A coin-operated machine has a steel door, 400 mm high, in its pedestal. We need the piece on the lock side that the door shuts against and that the lock holds on to. 600 a year.

Datum: the opening's edge, the front panel's outer face, and the door's mid-height.
- The front panel is 1.2 mm steel; no fastener may show on its face.
- The shut door starts 1 mm in from the edge, and its folded rim ends 14 mm behind the face.
- A cam lock, 19 mm across, sits 28 mm in at mid-height. Its cam, 16 mm wide, reaches 35 mm from the lock's axis and turns towards the edge with its front 16.2 mm behind the face.
- A padlock eye, 2.5 mm thick and 22 mm high, is welded on 10 mm in and 122 mm below mid-height, with its foot 14 mm behind the face.
- People will pull at the locked door.
- Indoors, in the pedestal's colour.

One surface has to do three jobs: stop the door's rim, give the cam something to pull on, and carry the padlock eye. An angle does this in one fold. I cut it from 1.5 mm DC01 by laser, fold it once, weld it to the front panel and powder coat it with the pedestal.

The web stands on the panel's back, flush with the opening's edge. The lip turns in behind the door with its front face 14 mm back, where the rim and the eye's foot both need it. Its rear face is then at 15.5 mm, which leaves the cam 0.7 mm to turn freely. The cam crosses the folded corner, the stiffest place to pull on.

The lip is 17 mm wide. That gives the eye, centred at 10 mm, metal on both sides, and stops 1.5 mm short of the lock's barrel. The angle is 360 mm long, so it backs nearly the whole door and reaches well past the eye.

The model, in FreeCAD:

```python
"""Door post."""

import math
import FreeCAD as App
import Part
from FreeCAD import Vector

SKIN = 1.2  # outer panels
PLATE = 1.5  # decks and brackets
BEND_R = 1.5
DOOR_DEEP = 14
PED_DOOR_H = 400

length = PED_DOOR_H - 40
lip = 17
deep = DOOR_DEEP

z = -length / 2
centre = Vector(BEND_R, deep - BEND_R, z)
way = Vector(-math.sqrt(0.5), math.sqrt(0.5), 0)
outer = BEND_R + PLATE

# The section of the folded sheet
a = Vector(lip, deep + PLATE, z)
b = Vector(centre.x, deep + PLATE, z)
c = Vector(-PLATE, centre.y, z)
d = Vector(-PLATE, SKIN, z)
e = Vector(0, SKIN, z)
f = Vector(0, centre.y, z)
g = Vector(centre.x, deep, z)
h = Vector(lip, deep, z)

section = Part.Wire([
    Part.LineSegment(a, b).toShape(),
    Part.Arc(b, centre + way * outer, c).toShape(),
    Part.LineSegment(c, d).toShape(),
    Part.LineSegment(d, e).toShape(),
    Part.LineSegment(e, f).toShape(),
    Part.Arc(f, centre + way * BEND_R, g).toShape(),
    Part.LineSegment(g, h).toShape(),
    Part.LineSegment(h, a).toShape(),
])
angle = Part.Face(section).extrude(Vector(0, 0, length))

result = angle
Part.show(result)
```
